This nut holds a tie rod of an air cylinder and also receives the screw that mounts the cylinder on a machine.
- It sits in a 13 mm round pocket with a 0.5 mm corner radius. Datum is the pocket's floor, which has an 8.5 mm hole.
- The M8x1.25 tie rod comes through the floor and ends at 8 mm.
- The cover's mounting face is at 21.5 mm. The nut must end flush with it within 0.05 mm, so that the machine's plate clamps against the nut.
- An M8 screw enters from that face and needs 8 mm of thread. It is tightened to 24 Nm, a pull of about 15 kN, at worst 22 kN.
- The nut is tightened from the mounting face to 6 Nm; pull 3.75 kN, at worst 5.6 kN.
- Quantity: 96,000 a year.

The pocket leaves no room for a spanner, so the nut is a plain round, 12.8 mm across, driven by a socket in its outer end. The hexagon is 8.1 mm across flats for an 8 mm key and only 3 mm deep, which suits cold forming and spares thread. That leaves 21.5 - 3 - 8 = 10.5 mm for the mounting screw.

At 96,000 a year, heading C10C wastes far less steel than turning. The nut is then faced to length and tapped through in one operation, because the flush fit depends on that length. A 0.4 mm chamfer clears the pocket's corner radius. The seat is 12 mm across outside and 8.5 inside, 56 mm²: 100 MPa at 5.6 kN. The mounting screw pulls the outer end against the machine's plate. That face is 12 mm across outside and 9 inside, 49 mm²: 305 MPa at 15 kN and 450 MPa at 22 kN. Drawn C10C wire yields at about 300 MPa, but punching the hexagon displaces 57 of the section's 129 mm² and hardens the wall round it to over 500 MPa. So the nut must not be annealed after heading.

The part in OpenSCAD (millimetres):

```openscad
// Tie nut.

$fn = 96;

COVER_T = 27.5;
TIE_M = 8;
TIE_NUT_D = 12.8;
TIE_NUT_KEY = 8.1;
TIE_NUT_MOUTH = 9;
TIE_NUT_KEY_L = 3;
TIE_NUT_Z = 6;
TIE_NUT_CHAMFER = 0.4;
TIE_NUT_L = COVER_T - TIE_NUT_Z;
eps = 0.01;

// chamfered sleeve with a 90 degree countersink at the top of its bore
module sleeve() {
    rotate_extrude()
        polygon([
            [TIE_M / 2, 0],
            [TIE_NUT_D / 2 - TIE_NUT_CHAMFER, 0],
            [TIE_NUT_D / 2, TIE_NUT_CHAMFER],
            [TIE_NUT_D / 2, TIE_NUT_L - TIE_NUT_CHAMFER],
            [TIE_NUT_D / 2 - TIE_NUT_CHAMFER, TIE_NUT_L],
            [TIE_NUT_MOUTH / 2, TIE_NUT_L],
            [TIE_M / 2, TIE_NUT_L - (TIE_NUT_MOUTH - TIE_M) / 2]
        ]);
}

difference() {
    sleeve();
    // takes an 8 mm key, ISO 2936
    translate([0, 0, TIE_NUT_L - TIE_NUT_KEY_L])
        cylinder(h = TIE_NUT_KEY_L + eps, r = TIE_NUT_KEY / 2 / cos(30), $fn = 6);
}
```
